In a robot's wrist, this piece holds a small drive shaft and is also the pivot on which one side of the wrist swings. Datum: its seat on the wrist, z outward, in mm.

- Wrist: bore 66, 7 deep below the seat; six M3 threads on 73; a recess 81 across round it.
- Drive shaft: two bearings, 12 x 24 x 6, at z −6 to 0 and 14 to 20. A loose sleeve, 23.8 across, lies between their outer rings and must be locked. A lip seal, 12 x 20 x 4, ends at z 25.
- Pivot bearing in the forearm: 35 x 47 x 7, z 16 to 23.
- A pulley turns from z 27.5 outward.

The pivot takes up to 1 kN across the axis. Grease inside the wrist must not get out to the belt. 1,000 a year.

Bearings sit both inside and outside this sleeve, and the two sets must share an axis. It is turned from C45, with the pilot and bearing bore cut in one chucking and the 35 mm journal ground afterwards. Steel gives the journal a seat that a pressed ring won't wear.

A flange of 79.5 mm, 6 mm thick, fits the wrist's recess, and a 66 mm pilot centres it. Six M3 screws hold it.

The 24 mm bore runs to z 20 and ends in a shoulder, which stops the outer bearing. An M4 set screw at z 11 locks the sleeve between the rings, and so the shaft in both directions. Beyond the shoulder, a 20 mm bore takes the seal.

Outside, a step at z 16 places the pivot bearing. Where the journal lies over the 24 mm bore, 5.5 mm of wall remains, which is ample for 1 kN. The piece ends at z 27, half a millimetre short of the pulley.

CAD program (CadQuery, mm):

```python
"""Bevel housing."""

import cadquery as cq

LEAD_IN = 0.5
FIT = 0.03  # play of a pilot in a bored seat
PRESS = 0.02  # play of outer rings in their bore; inner rings have half as much interference (k5)
CLEAR = {3: 3.4}
BEVEL_PILOT = 66

CHEEK_BEARING = (35, 47, 7)
BEVEL_BEARING = (12, 24, 6)
BEVEL_SEAL = (12, 20, 4)
BEVEL_SPAN = 14
CHEEK_SHOULDER, BEVEL_LIP, BEVEL_HOUSING_L = 16, 25, 27
SPACER_SCREW_Z = 11

pilot_r = (BEVEL_PILOT - FIT) / 2
flange_r = 79.5 / 2
hub_r = 38.5 / 2
journal_r = (CHEEK_BEARING[0] + PRESS / 2) / 2
bearing_r = (BEVEL_BEARING[1] + PRESS) / 2
bearing_end = BEVEL_SPAN + BEVEL_BEARING[2]
seal_r = BEVEL_SEAL[1] / 2
lip_r = 17 / 2

# The turned profile (r, z), anticlockwise
profile = [
    (pilot_r, -6),
    (pilot_r, 0),
    (flange_r, 0),
    (flange_r, 6),
    (hub_r, 6),
    (hub_r, CHEEK_SHOULDER),
    (journal_r, CHEEK_SHOULDER),
    (journal_r, BEVEL_HOUSING_L),
    (lip_r, BEVEL_HOUSING_L),
    (lip_r, BEVEL_LIP),
    (seal_r, BEVEL_LIP),
    (seal_r, bearing_end),
    (bearing_r, bearing_end),
    (bearing_r, -6),
]

# Square outside corners, which get a lead-in
corners = [
    (pilot_r, -6),
    (flange_r, 0),
    (flange_r, 6),
    (hub_r, CHEEK_SHOULDER),
    (journal_r, BEVEL_HOUSING_L),
    (lip_r, BEVEL_HOUSING_L),
    (lip_r, BEVEL_LIP),
    (seal_r, bearing_end),
    (bearing_r, -6),
]


def is_corner(edge):
    return any(
        abs(edge.radius() - r) < 1e-3 and abs(edge.Center().z - z) < 1e-3
        for r, z in corners
    )


piece = (
    cq.Workplane("XZ")
    .polyline(profile)
    .close()
    .revolve(360, (0, 0, 0), (0, 1, 0))
    .edges("%CIRCLE")
    .filter(is_corner)
    .chamfer(LEAD_IN)
)

# screw holes
screw_holes = (
    cq.Workplane("XY", origin=(0, 0, 6))
    .polarArray(73 / 2, 0, 360, 6)
    .circle(CLEAR[3] / 2)
    .extrude(-7)
)

# set screw: locks the spacer, and so the bevel shaft, both ways
set_screw = (
    cq.Workplane("YZ", origin=(hub_r, 0, SPACER_SCREW_Z))
    .circle(4 / 2)
    .extrude(-((38.5 - BEVEL_BEARING[1]) / 2 + 2))
)

result = piece.cut(screw_holes).cut(set_screw)
```
